- One sheet of a servo motor's stator core; 54 of them make a stack 27 mm long.
- Inside turns an eight-pole magnet rotor, 26.3 mm over its band, at up to 5000 rpm. It puts about 1.08 T into the gap.
- Outside is an aluminium frame with a 54.0 mm bore. The stack is shrunk in and must never be loose when cold.
- A 2.5 mm pin in the frame stands 1.0 mm into that bore and sets the stack's angle. One tooth must lie on the pin's radius.
- Twelve coils, one to a tooth, 60 turns each of wire 0.49 mm over its enamel. A needle winds them from the bore and needs a lane of 1.5 mm.
- Yearly need: 1,080,000 sheets.

Over a million identical sheets a year call for a progressive die, and 27 mm over 54 sheets sets 0.5 mm steel. M400-50A is a common grade for that gauge.

The bore is 27 mm, which leaves 0.35 mm a side round the band. The rim is 54.08 mm with a tolerance of minus 0.03 only, so no sheet is under 54.05 mm. Minus 0.08 would keep every sheet up to the frame's nominal bore, but not the stack from being loose: a 54.00 mm sheet has no grip in a 54.00 mm bore, and play in a larger one. The rim can't assure the fit alone, so the frame's designer is asked to hold the bore to 54 H7, at most 54.03 mm. At least 54.05 - 54.03 = 0.02 mm of grip then remains, and at most 0.08 mm. A groove 2.6 mm wide and 1.2 mm deep takes the pin. It lies behind a tooth, where the flux parts to both sides and misses the metal least.

Each tooth is 4 mm wide. It gathers the flux of a 7.07 mm pitch, so it runs at about 1.08 x 7.07 / 4 = 1.9 T, and a thinner one would saturate further. The slot mouths are 2.4 mm wide to let the needle in. Slot bottoms have 0.4 mm corners, and about 2.6 mm of yoke remains behind them.

CAD program (build123d, mm):

```python
"""Lamination."""

from functools import cache
from math import cos, radians, sin, tan
from build123d import *

BORE = 54
PIN_D = 2.5
SLOTS = 12
SHEET = 0.5
STATOR_BORE = 27
STATOR_GRIP = 0.08  # the rim's tolerance is +0 -0.03; in a frame bored 54 H7 at least 0.02 of grip is left
SLOT_PITCH = 360 / SLOTS
TOOTH_W, TOOTH_TIP, TOOTH_ROOT, SLOT_MOUTH, SLOT_R = 4, 14.6, 23.6, 2.4, 0.4  # tip and root from the axis
RIM_GROOVE_W = PIN_D + 0.1
RIM_GROOVE_DEPTH = 1.2


def lean(depth, angle):
    """How far a line at this angle moves sideways over a depth."""
    return depth * tan(radians(angle))


def outline(points, plane=Plane.XZ):
    """A face through (u, v) or (u, v, corner radius); on the default plane, half a section as (r, z)."""
    with BuildSketch(plane) as sketch:
        Polygon(*[p[:2] for p in points], align=None)
        for u, v, radius in (p for p in points if len(p) == 3):
            fillet(sketch.vertices().sort_by_distance((u, v, 0))[0], radius)
    return sketch.sketch


HALF_PITCH = SLOT_PITCH / 2


def beside(u, v):
    """A point u along a tooth and v off its middle, as seen from the slot that lies on the x axis, above that tooth."""
    return u * cos(radians(HALF_PITCH)) + v * sin(radians(HALF_PITCH)), v * cos(radians(HALF_PITCH)) - u * sin(radians(HALF_PITCH))


def mirrored(half):
    return half + [(p[0], -p[1], *p[2:]) for p in half[::-1] if abs(p[1]) > 1e-6]


SLOT_APEX = TOOTH_ROOT / cos(radians(HALF_PITCH))
TIP_END = beside(TOOTH_TIP, lean(TOOTH_TIP, HALF_PITCH) - SLOT_MOUTH / 2 / cos(radians(HALF_PITCH)))
SLOT = mirrored([(STATOR_BORE / 2 - 1, TIP_END[1]), (*TIP_END, 0.25), (*beside(TOOTH_TIP, TOOTH_W / 2), 0.25),
                 (*beside(TOOTH_ROOT, TOOTH_W / 2), SLOT_R), (SLOT_APEX, 0, SLOT_R)])
STATOR_D = BORE + STATOR_GRIP


def slotted_disc(outer, bore):
    """A ring with the twelve slots cut out, and a tooth on each axis."""
    with BuildSketch() as sketch:
        Circle(outer / 2)
        Circle(bore / 2, mode=Mode.SUBTRACT)
        with PolarLocations(0, SLOTS, HALF_PITCH):
            add(outline(SLOT, Plane.XY), mode=Mode.SUBTRACT)
    return sketch.sketch


def stator_rim():
    with BuildSketch() as sketch:
        Circle(STATOR_D / 2)
        with Locations((0, STATOR_D / 2)):
            RectangleRounded(RIM_GROOVE_W, 2 * RIM_GROOVE_DEPTH, 0.25, mode=Mode.SUBTRACT)
    return sketch.sketch


@cache
def make_lamination():
    with BuildPart() as part:
        with BuildSketch():
            add(slotted_disc(STATOR_D + 2, STATOR_BORE))
            add(stator_rim(), mode=Mode.INTERSECT)
        extrude(amount=SHEET)
    return part.part


result = make_lamination()
```
